This link joins a robot's shoulder and elbow, whose axes are parallel and 790 mm apart; depths are from the robot's centre plane. The shoulder reducer's output is 160 mm across with its face at 148 mm, and has twelve M12 threads on a 136 mm circle and three on 88; the elbow's is 108 mm across with its face at 140 mm, and nine M10 screws come through it on an 80 mm circle. Their fixed cases reach depths of 135 and 128 mm, 176 and 124 mm across; the cases' flanges are 210 and 152 mm across, with screw heads that reach depths of 108 and 98 mm. A 12 mm dowel stands in the shoulder's output, 66 mm above the axis. Grease passes through the middle of both outputs, through two ways on a 130 mm circle in the shoulder's, 30° below the horizontal on either side, and through one in the elbow's, 28 mm above its axis. The shoulder gives 2,200 N m at peak, and two crash pins with roots of 44 × 62 mm, 194 and 682 mm above the shoulder axis, are each pushed sideways with 39 kN, 41 mm outside their sockets. A cable sleeve climbs the outer face, every kilogram loads the shoulder motor, and 3,000 links are made a year in splashing coolant.

Weight and stiffness call for a closed box in aluminium. A356 is sand-cast round a core, which three 44 mm holes in the inner face hold and later empty.

The beam is about 144 × 101 mm with walls of 10 to 15 mm. As a plain box with 12 mm walls it sees 2.2 kN m/195 cm³ = 11 MPa, so the crash pins decide the heavy places. A socket's mouth sees 39,000/(44 × 62) × (1 + 6 × 72/62) = 114 MPa. Each socket therefore lies in a solid block tied to the rear wall.

The shoulder screws enter from outside. Their 22 mm spot faces take hardened washers, 21 mm across, which spread 55 kN to about 260 MPa on the casting. The elbow has threads in the arm, so its outer side stays closed except for two grease ports.

A shallow channel in the outer face holds the pins' screws, and the cable cover is screwed on over it. Milled faces have 3 mm of stock, but the cover's face and the spot faces under washers and seals have 2.

The part in CadQuery (millimetres):

```python
"""Lower arm."""

import math
import cadquery as cq

X, Y, Z = cq.Vector(1, 0, 0), cq.Vector(0, 1, 0), cq.Vector(0, 0, 1)
DRILL_POINT, JIG_POINT = 140, 118  # the angles of a carbide drill and of a twist drill
PITCH = {3: 0.5, 4: 0.7, 5: 0.8, 6: 1, 8: 1.25, 10: 1.5, 12: 1.75, 16: 2}
CLEAR = {3: 3.4, 4: 4.5, 5: 5.5, 6: 6.6, 8: 9, 10: 11, 12: 13, 16: 18}
STOCK = 3
SPOT_STOCK = 2
DRAFT = math.tan(math.radians(1.5))
LEAD_IN, O_RING_LEAD_IN = (0.5, 0.5), (1.5 * math.tan(math.radians(30)), 1.5)  # width and depth of a seat's chamfer


def across(way):
    """The two directions in a face that looks along way."""
    return (Y, Z) if abs(way.x) > 0.5 else (X, Z) if abs(way.y) > 0.5 else (X, Y)


def circle_of(centre, way, d, angles):
    u, v = across(way)
    return [cq.Vector(centre) + (u * math.cos(math.radians(a)) + v * math.sin(math.radians(a))) * (d / 2) for a in angles]


def spaced(count, first=0):
    return [first + 360 * k / count for k in range(count)]


def box_corners(u0, u1, v0, v1, r=0):
    return [(u0, v0, r), (u1, v0, r), (u1, v1, r), (u0, v1, r)]


def mirrored(half):
    """An outline from its half, mirrored in u."""
    return half + [(-u, v, r) for u, v, r in half[::-1] if u]


ARM_LENGTH = 790
STOP_ROOT = 44
STOP_BOSS = 84
ARM_SOCKET = 62
STOP_CORE = STOP_ROOT - 2 * STOCK

J2_FLANGE, J2_PILOT, J2_CARRIER = 210, 176, 160
J2_CARRIER_Y = (-62, -148)
ARM_INNER, ARM_PARTING, ARM_OUTER, HUB_FLOOR, TOP_FLOOR, CHANNEL_FLOOR = -100, -145, -236, -168, -184, -218
HUB_RADIUS, TOP_RADIUS, ARM_WALL = 114, 76, 12
TOP_INNER = -101
ARM_ROWS = [(8, 111, -104, -160, 86, -204), (95, 94, -106, -176, 66, -238), (205, 72, -135, -222, 60, -238),
            (640, 69, -135, -222, 58, -238), (715, 71, -110, -182, 54, -234), (792, 74, -106, -168, 58, -190)]
HUB_CLUSTERS = spaced(3, 30)
HUB_SCREWS = [*circle_of((0, HUB_FLOOR, 0), Y, 136, [c + a for c in HUB_CLUSTERS for a in (-27, -9, 9, 27)]),
              *circle_of((0, HUB_FLOOR, 0), Y, 88, HUB_CLUSTERS)]
HUB_WASHER = 21  # outside diameter
HUB_DOWEL = cq.Vector(0, J2_CARRIER_Y[1], 66)
HUB_PLUGS = [cq.Vector(0, HUB_FLOOR - 6, 0), *circle_of((0, HUB_FLOOR - 6, 0), Y, 130, [210, 330])]
TOP_PLUGS = [cq.Vector(0, TOP_FLOOR + 1, ARM_LENGTH + v) for v in (0, 28)]
J3_PILOT = 124
J3_CARRIER = 108
J3_CARRIER_Y = (-66, -140)
J3_CARRIER_SCREWS = circle_of((0, J3_CARRIER_Y[1], ARM_LENGTH), Y, 80, spaced(9, 30))
ARM_EARTH = cq.Vector(0, CHANNEL_FLOOR - 2, 350)
ARM_COVER_SCREWS = [cq.Vector(u, ARM_OUTER, v) for u in (-43, 43) for v in (210, 590)]
CORE_HOLES, CORE_HOLE = (274, 427, 580), 44
FIXTURE_HOLES = [cq.Vector(0, CHANNEL_FLOOR, z) for z in CORE_HOLES]  # hold the arm for machining, and then drain it
J2_STOP = circle_of((0, -112, 0), Y, 2 * 195, [95])[0]
J3_STOP = circle_of((0, -147, ARM_LENGTH), Y, 2 * 112, [255])[0]
J2_STOP_SCREW = cq.Vector(J2_STOP.x, CHANNEL_FLOOR + 9, J2_STOP.z)  # under the cover
J3_STOP_SCREW = cq.Vector(J3_STOP.x, CHANNEL_FLOOR + 1, J3_STOP.z)


def at(point, way=Z):
    """A plane at the point that looks along way."""
    return cq.Plane(cq.Vector(point), across(way)[0], way)


def corner_arcs(corners):
    """For each corner (u, v, radius) of an outline: where its arc starts, its middle and its end."""
    points, arcs = [cq.Vector(c[0], c[1]) for c in corners], []
    for k, (p, corner) in enumerate(zip(points, corners)):
        r = corner[2]
        if not r:
            arcs.append((p, None, p))
            continue
        back, on = (points[k - 1] - p).normalized(), (points[(k + 1) % len(points)] - p).normalized()
        half = back.getAngle(on) / 2
        arcs.append((p + back * (r / math.tan(half)), p + (back + on).normalized() * (r / math.sin(half) - r),
                     p + on * (r / math.tan(half))))
    return arcs


def outline(corners, plane):
    """A closed outline with round corners, drawn in the plane."""
    arcs = corner_arcs(corners)
    path = cq.Workplane(plane).moveTo(arcs[0][0].x, arcs[0][0].y)
    for k, (start, middle, end) in enumerate(arcs):
        if k:
            path = path.lineTo(start.x, start.y)
        if middle is not None:
            path = path.threePointArc(middle, end)
    return path.close()


def inset(corners, by):
    """The same outline, so much smaller all round."""
    points = [cq.Vector(c[0], c[1]) for c in corners]
    turn = math.copysign(1, sum(a.cross(b).z for a, b in zip(points, points[1:] + points[:1])))
    smaller = []
    for k, p in enumerate(points):
        a, b = (Z.cross(side).normalized() * turn for side in (p - points[k - 1], points[(k + 1) % len(points)] - p))
        q = p + (a + b) * (by / (1 + a.dot(b)))
        smaller.append((q.x, q.y, corners[k][2] and max(corners[k][2] - by * math.copysign(1, a.cross(b).z * turn), 2)))
    return smaller


def lofted(way, sections, edges=(0, 0)):
    """A faceted body through (level, corners) sections, lowest first; edges rounds its two ends."""
    u, v = across(way)
    wires = [outline(corners, cq.Plane(way * level, u, u.cross(v))).val() for level, corners in sections]
    body = cq.Workplane(obj=cq.Solid.makeLoft(wires, True))
    for r, top in zip(edges, (False, True)):
        if r:
            body = body.faces(cq.selectors.DirectionMinMaxSelector(way, top)).edges().fillet(r)
    return body


def drafted(way, corners, start, end, parting=0, edges=(0, 0)):
    """A pad that has this outline at the mould's parting and tapers away from it."""
    levels = [start, *([parting] if start < parting < end else []), end]
    return lofted(way, [(level, inset(corners, abs(level - parting) * DRAFT)) for level in levels], edges)


def spun(corners, centre=(0, 0, 0), way=Z):
    """A body of revolution from (radius, level, corner radius) points."""
    u = across(way)[0]
    plane = cq.Plane(cq.Vector(centre), u, u.cross(way)).rotated((0, 17, 0))
    return outline([(*c, 0)[:3] for c in corners], plane).revolve(360, (0, 0, 0), (0, 1, 0))


def rod(d, start, end, centre=(0, 0, 0), way=Z):
    return cq.Workplane(at(cq.Vector(centre) + way * start, way)).circle(d / 2).extrude(end - start)


def facing(centre, way, size, height, corner=0):
    w, h = size
    return outline(box_corners(-w / 2, w / 2, -h / 2, h / 2, corner), at(centre, way)).extrude(height + 0.5)


def seat(centre, way, d, height, lead_in=None):
    r, mouth = d / 2, [(d / 2, height)]
    if lead_in:
        wide, deep = lead_in
        mouth = [(r, height - deep), (r + wide, height)]
    return spun([(0, 0), (r, 0), *mouth, (0, height)], centre, way)


def stop_socket(mouth, way, d=STOP_ROOT, depth=ARM_SOCKET):
    return seat(mouth - way * depth, way, d, depth, LEAD_IN)


def drilled_size(d, depth, kind):
    """Diameter and full depth of the drill that goes before a tap or a reamer."""
    if kind == "tap":
        return round(d - PITCH[d] + 0.01, 1), depth + 4 * PITCH[d]
    return (d - 0.2, depth + 2) if kind == "ream" else (d, depth + 0.5)


def holes(points, way, d, depth, kind="drill", spot=None, point=DRILL_POINT):
    """Holes that look along way; spot is the diameter and height of the spot face above them."""
    drill, full = drilled_size(d, depth, kind)
    wall = [(0, -full - drill / 2 / math.tan(math.radians(point / 2))), (drill / 2, -full)]
    if drill < d:
        finished = depth + (2 * PITCH[d] if kind == "tap" else 1.4)
        wall += [(drill / 2, -finished), (d / 2, -finished)]
    wall.append((d / 2, 0))
    top = [(spot[0] / 2, 0), (spot[0] / 2, spot[1]), (0, spot[1])] if spot else [(0, 0)]
    return cq.Workplane().newObject([spun(wall + top, p, way).val() for p in points])


def zero_mark(way, point):
    """With an axis at zero, pins set in the marks on its two links stand in line."""
    return holes([point], way, 3, 4, point=JIG_POINT)


def arm_section(half, inner, bevel, face, outer):
    def lean(y):
        return half - abs(y - ARM_PARTING) * DRAFT
    return mirrored([(lean(inner), inner, 8), (half, ARM_PARTING, 0), (lean(bevel), bevel, 10), (face, outer, 10)])


def lower_arm_skin():
    inner, elbow, boss = ARM_INNER + STOCK, (0, 0, ARM_LENGTH), STOP_BOSS / 2
    recess = mirrored([(81, -81, 80), (81, 16, 60), (56, 86, 24)])
    skin = lofted(Z, [(row[0], arm_section(*row[1:])) for row in ARM_ROWS])
    skin = skin.union(spun([(0, inner), (HUB_RADIUS - 2, inner), (HUB_RADIUS, ARM_PARTING), (HUB_RADIUS - 1, -152, 10),
                            (91, -202, 6), (0, -202)], way=Y))
    for side in (1, -1):  # lugs
        skin = skin.union(drafted(Y, box_corners(side * 106 - 10, side * 106 + 10, -14, 14, 4), -178, -146, ARM_PARTING, (2, 0)))
    skin = skin.union(spun([(0, TOP_INNER + STOCK), (TOP_RADIUS - 1.5, TOP_INNER + STOCK), (TOP_RADIUS, ARM_PARTING),
                            (TOP_RADIUS - 1, -172, 16), (64, -191, 10), (0, -191)], elbow, Y))
    # stop boss
    skin = skin.union(spun([(0, STOCK), (boss - 1, STOCK, 3), (boss + 1, -19, 8), (boss + 10, -27), (0, -27)], J2_STOP, Y))
    # recess for the hub screws
    skin = skin.cut(lofted(Y, [(-245, inset(recess, -3)), (HUB_FLOOR - 2, recess)]))
    for angle in HUB_CLUSTERS:  # ribs between the screw clusters
        rib = drafted(Y, box_corners(5, 86, -7, 7, 3), HUB_FLOOR - 5, HUB_FLOOR, HUB_FLOOR)
        skin = skin.union(rib.rotate((0, 0, 0), (0, 1, 0), -angle - 60))
    for p in HUB_PLUGS:
        skin = skin.union(spun([(0, -7), (14, -7), (12, 1, 1), (0, 1)], p, -Y))
    # cable channel
    skin = skin.cut(lofted(Y, [(-245, box_corners(-29, 29, 40, 760, 8)), (CHANNEL_FLOOR, box_corners(-26, 26, 44, 756, 8))], (0, 5)))
    skin = skin.union(spun([(0, -3), (9, -3), (8, 2, 1), (0, 2)], ARM_EARTH, -Y))
    # recess at the elbow
    skin = skin.cut(lofted(Y, [(-245, box_corners(-34, 34, 716, 866, 14)), (TOP_FLOOR, box_corners(-30, 30, 728, 852, 12))], (0, 4)))
    # notch in its rim
    skin = skin.cut(lofted(Y, [(-200, box_corners(-27, 27, 838, 880, 10)), (TOP_FLOOR + 12, box_corners(-22, 22, 846, 880, 8))], (0, 3)))
    for p in HUB_PLUGS + TOP_PLUGS:  # stock under the plugs' seals
        skin = skin.union(spun([(0, 0), (8, 0), (7.8, SPOT_STOCK), (0, SPOT_STOCK)], p, -Y))
    return skin


def lower_arm_rooms():
    def hollow(half, inner, outer):
        side, rib = half - ARM_WALL - 1, max(outer + 6, CHANNEL_FLOOR + ARM_WALL - 2)
        return mirrored([(side, inner - ARM_WALL, 8), (side, outer + 12, 6), (side - 8, outer, 3), (37, outer, 3), (30, rib, 3)])

    # each stop's socket lies in a block that ties it to the rear wall; a post carries the J2 stop's screw to the outer wall
    boss = STOP_BOSS / 2 - 2
    posts = [drafted(Y, box_corners(-110, boss, -boss + 4, boss - 4, 34), -ARM_SOCKET - 8, 20, edges=(10, 0)).translate(J2_STOP),
             rod(28, -115, 0, J2_STOP, Y),
             drafted(Y, box_corners(-110, boss, -boss + 4, 70, 34), -100, 40).translate(J3_STOP)]
    room = lofted(Z, [(122, hollow(86, -113, -206)), (205, hollow(72, -135, -221)), (640, hollow(69, -135, -221)),
                      (704, hollow(68, -116, -204))], (3, 3))
    for post in posts:
        room = room.cut(post)
    return [max(room.solids().vals(), key=lambda s: s.Volume()),
            *(rod(CORE_HOLE, -152, -132, (0, 0, z), Y) for z in CORE_HOLES),
            *(rod(STOP_CORE, STOCK - ARM_SOCKET, 40, stop, Y) for stop in (J2_STOP, J3_STOP)),
            spun([(0, -96), (101, -96), (100, -108), (88, -108), (87, -137), (76, -137), (75, -145), (0, -145)], way=Y),
            spun([(0, -97), (61, -97), (60, -129), (51, -129), (50, -137), (0, -137)], (0, 0, ARM_LENGTH), Y)]


ARM_CUTS = [
    facing((0, ARM_INNER, 0), Y, (240, 240), STOCK),  # shoulder hub face
    facing((0, TOP_INNER, ARM_LENGTH), Y, (160, 160), STOCK),  # elbow hub face
    seat((0, -111, 0), Y, J2_FLANGE + 4, 11),  # room for the J2 case screws
    seat((0, -140, 0), Y, J2_PILOT + 6, 29),  # room for the J2 case
    seat((0, J2_CARRIER_Y[1], 0), Y, J2_CARRIER, 8, LEAD_IN),  # J2 carrier seat
    seat((0, -132, ARM_LENGTH), Y, J3_PILOT + 4, 31),  # room for the J3 case
    seat((0, J3_CARRIER_Y[1], ARM_LENGTH), Y, J3_CARRIER, 8, O_RING_LEAD_IN),  # J3 carrier seat: an O-ring slides into it
    seat(J2_STOP, Y, STOP_BOSS + 6, STOCK),  # stop face
    stop_socket(J2_STOP, Y),
    seat(J3_STOP, Y, 50, 37),  # room for the J3 buffer
    stop_socket(J3_STOP, Y),
    holes([HUB_DOWEL], Y, 12, 14, "ream"),  # hub dowel hole
    holes(J3_CARRIER_SCREWS, Y, 10, 24, "tap"),  # J3 carrier threads
    facing((0, ARM_OUTER, 385), -Y, (136, 620), STOCK),  # cover face
    facing((0, ARM_PARTING + 20, -HUB_RADIUS - 9), -Y, (70, 24), 36, corner=10),  # gate
    holes(HUB_SCREWS, -Y, CLEAR[12], 21, spot=(HUB_WASHER + 1, 8)),  # hub screw holes
    holes([J2_STOP_SCREW], -Y, CLEAR[8], 35, spot=(15, 14)),  # J2 stop screw hole
    holes([J3_STOP_SCREW], -Y, CLEAR[8], 8, spot=(15, 20)),  # J3 stop screw hole
    holes(HUB_PLUGS, -Y, 8, 26, "tap", (16, 4)),  # shoulder grease ports
    holes(TOP_PLUGS, -Y, 8, 14, "tap", (16, 4)),  # elbow grease ports
    holes(TOP_PLUGS, -Y, 5, 44),  # elbow grease ways
    holes(ARM_COVER_SCREWS, -Y, 8, 18, "tap"),  # cover threads
    holes(FIXTURE_HOLES, -Y, CLEAR[6], ARM_WALL),  # fixture holes
    holes([ARM_EARTH], -Y, 4, 7, "tap", (20, 3)),  # earth thread
    zero_mark(X, (HUB_RADIUS, -118, 0)),
    zero_mark(-X, (-TOP_RADIUS, -110, ARM_LENGTH)),
]

piece = lower_arm_skin()
for room in lower_arm_rooms():
    piece = piece.cut(room)
for cut in ARM_CUTS:
    piece = piece.cut(cut)

result = piece
```
